One shaft drives a propeller at each end of a pool robot's sealed motor.

All positions are from its middle, in mm. The armature comes on a steel sleeve with a 9.00 bore, from -54 to +54. Bearings 608 (8 bore, 7 wide) have their inner faces at ±64. The one at +64 must slide, because a 40 N spring between it and the armature takes up the housing's tolerance. Two lip seals for an 8 mm shaft follow at each end, from 71.5 to 85.5. The propellers, 6 mm bore with a flat 2.5 from the axis that starts 0.8 from their inner end, sit from 105 to 119, each held by an M5 lock nut.

It turns at 2,600 rpm in both directions, with 0.3 N·m rated and 0.5 at most. Its ends are in chlorinated water and the seals must not wear it. 20,000 a year.

Both ends are wet, so the shaft is 316, turned from bar. 316 is soft under a lip seal, so the seal tracks are ground to 7.96 mm and chromed up to 7.99.

Everything in the middle goes on from the +X end. The armature slides over an 8.97 mm seat up to a 12 mm collar, which also locates the fixed bearing on its other side. Only a land 8 mm long, at 9.03, grips the sleeve. A full-length press would need far more force than the roughly 9 kN this takes.

The sliding bearing's seat is 7.99 mm, and its ring passes over the chromed track of the same size. The fixed bearing's seat is 8.00.

The ends step down to 6 mm with a milled flat, then to M5. Even if one propeller took all 0.5 N·m, the 6 mm section with its flat would see about 15 MPa.

The part in CadQuery (millimetres):

```python
"""Pump shaft. ."""

import cadquery as cq

BEARING_X = 64
BEARING_BORE = 8
SEAL_X = 71.5
ARMATURE_HALF = 54
SHAFT_D, SHOULDER_D, LAND_D, LAND = 8.97, 12, 9.03, (-16, -8)   # the armature slides on and is tight on the short land only: 9 kN
CHROME = 0.015
SLIDE_D = BEARING_BORE - 0.01                 # the +X bearing's seat, along which the spring pushes its inner ring
TRACK_D = SLIDE_D - 2 * CHROME                # 7.99 once chromed, so that the bearing passes over it
SEAT_D, SEAT_FLAT, SEAT_END = 6, 2.5, 116.5
PROP_X = 105
PROP_L = 14
SHAFT_END = 128


def shaft_end(seat=BEARING_BORE):
    """Either end of the pump shaft as (radius, x), from its bearing's seat: seal track, propeller seat, M5 thread."""
    a, b, c = seat / 2, TRACK_D / 2, SEAT_D / 2
    return [(a, SEAL_X), (b, SEAL_X), (b, PROP_X - 1), (b - 0.3, PROP_X), (c, PROP_X), (c, SEAT_END - 0.5), (2.5, SEAT_END),
            (2.5, SHAFT_END - 0.5), (2, SHAFT_END), (0, SHAFT_END)]


def shaft_middle():
    """Between the bearings' seats: the collar on which one bearing and the armature stop, the armature's seat with its land, and its lead-in."""
    a, collar, seat, land = BEARING_BORE / 2, SHOULDER_D / 2, SHAFT_D / 2, LAND_D / 2
    return [(a, -BEARING_X), (collar, -BEARING_X), (collar, -ARMATURE_HALF), (seat, -ARMATURE_HALF), (seat, LAND[0]), (land, LAND[0]), (land, LAND[1]), (seat, LAND[1]),
            (seat, ARMATURE_HALF - 2), (SLIDE_D / 2, ARMATURE_HALF)]


profile = [*[(r, -x) for r, x in reversed(shaft_end())], *shaft_middle(), *shaft_end(SLIDE_D)]

flats = (
    cq.Workplane("XY", origin=(0, 0, SEAT_FLAT))
    .polarArray(PROP_X + 0.5 + PROP_L / 2, 0, 360, 2)
    .box(PROP_L, 10, 5 - SEAT_FLAT, centered=(True, True, False), combine=False)
)

shaft = (
    cq.Workplane("XY")
    .polyline([(x, -r) for r, x in profile])
    .close()
    .revolve(360, (0, 0, 0), (1, 0, 0))
    .cut(flats)
)

result = shaft
```
